Close the right-hand end of an air actuator's cylinder against 8 bar, in plant rooms that are hosed down, and lead air into it from a gallery in the body. Seen on the end face and measured from the axis of the 63 mm bore, the body reaches 36 mm to the right, 47 mm to the left, 43 mm down and 45 mm up; it has M6 threads at 26 mm to each side and 31 mm up and down, and the 4 mm gallery lies 29.5 mm toward the wider side and 21 mm down. A flat gasket, 1.5 mm thick and 69.2 mm round with a 10.2 mm wide lobe about the gallery, seals the joint; the piston's 44 mm hub comes up to 11.4 mm out of the body, and nothing may stand more than 38 mm beyond it, for 5,000 actuators a year.

The piston's hub comes out of the cylinder, so the cap is a hollow dome on a flange, not a plate. Die casting in A380 gives dome, gasket rebate, air channel and screw holes without machining; powder coating protects the outside.

- **Dome:** 21 mm high, with a hollow 17.5 mm deep that clears the hub by 6 mm. Its sides slope 9° and leave the die easily. The 3.5 mm end wall sees about 0.75 × 0.8 × 27.5² / 3.5² = 37 MPa, low for A380.
- **Rebate:** 1.2 mm deep, so the gasket is squeezed by 0.3 mm when metal meets metal.
- **Air channel:** 4 mm wide and 3 mm deep, from the gallery into the hollow.
- **Flange:** 6 mm under the screw heads, with a plate raised by 1.5 mm between them. The four screws share about 0.8 × π/4 × 69.2² = 3 kN.
- **Screw holes:** cored, tapering from 7.4 to 6.8 mm, so M6 passes without drilling.

The model, in CadQuery:

```python
"""Right cap."""

from math import atan2, degrees, hypot

import cadquery as cq

REBATE = 1.2


def corners(x, y):
    return [(x, y), (-x, y), (-x, -y), (x, -y)]


BODY_H = 88
SIDE_Y = 36
PAD_Y = 47
BORE_D = 63
BORE_Z = 43
PROFILE = [(33, 0), (33, 24), (SIDE_Y, 30), (SIDE_Y, 56), (33, 62), (33, 72), (SIDE_Y, 76), (SIDE_Y, 80), (25, 82.5), (25, BODY_H),
           (-25, BODY_H), (-25, 82.5), (-SIDE_Y, 80), (-SIDE_Y, 52), (-PAD_Y, 49), (-PAD_Y, 3), (-33, 3), (-29, 0)]
PROFILE_R = 1.5
CAP_SCREWS = corners(26, 31)
CAP_FLANGE = 6
CAP_H = 21
CAP_WALL = 3.5
GALLERY, GALLERY_D = (-29.5, -21), 4  # from the bore's axis
DRAFT = 2


def boss(d, height, draft=DRAFT, at=((0, 0),)):
    return cq.Workplane("XY").pushPoints(list(at)).circle(d / 2).extrude(height, taper=draft)


def rounded(points, radius):
    return cq.Sketch().polygon(points + points[:1]).vertices().fillet(radius).reset()


def gallery_slot(width):
    """Outline from the bore's axis to the air gallery."""
    x, y = GALLERY
    return (
        cq.Workplane("XY")
        .center(x / 2, y / 2)
        .slot2D(hypot(x, y) + width, width, degrees(atan2(y, x)))
    )


dome = boss(67.5, CAP_H, 9).faces(">Z").edges().fillet(2.5)
hollow = boss(BORE_D - 2.5, CAP_H - CAP_WALL, 9).faces(">Z").edges().fillet(1.5)

flange = (
    cq.Workplane("XY")
    .placeSketch(rounded([(y, min(z, BODY_H - 1) - BORE_Z) for y, z in PROFILE], PROFILE_R))
    .extrude(CAP_FLANGE, taper=DRAFT)
    .faces(">Z")
    .edges()
    .fillet(1)
)

# raised plate between the screws
plate = (
    cq.Workplane("XY")
    .placeSketch(cq.Sketch().rect(62, 74).push(CAP_SCREWS).circle(6.5, mode="s").reset())
    .extrude(CAP_FLANGE + 1.5, taper=DRAFT)
)

result = (
    flange.union(plate)
    .union(dome)
    .cut(hollow)
    # rebate round the bore and the air gallery
    .cut(cq.Workplane("XY").circle((BORE_D + 6.6) / 2).extrude(REBATE))
    .cut(gallery_slot(GALLERY_D + 6.6).extrude(REBATE))
    # air channel from the gallery
    .cut(gallery_slot(GALLERY_D).extrude(3, taper=6))
    .cut(boss(7.4, CAP_FLANGE, 3, CAP_SCREWS))
)
```
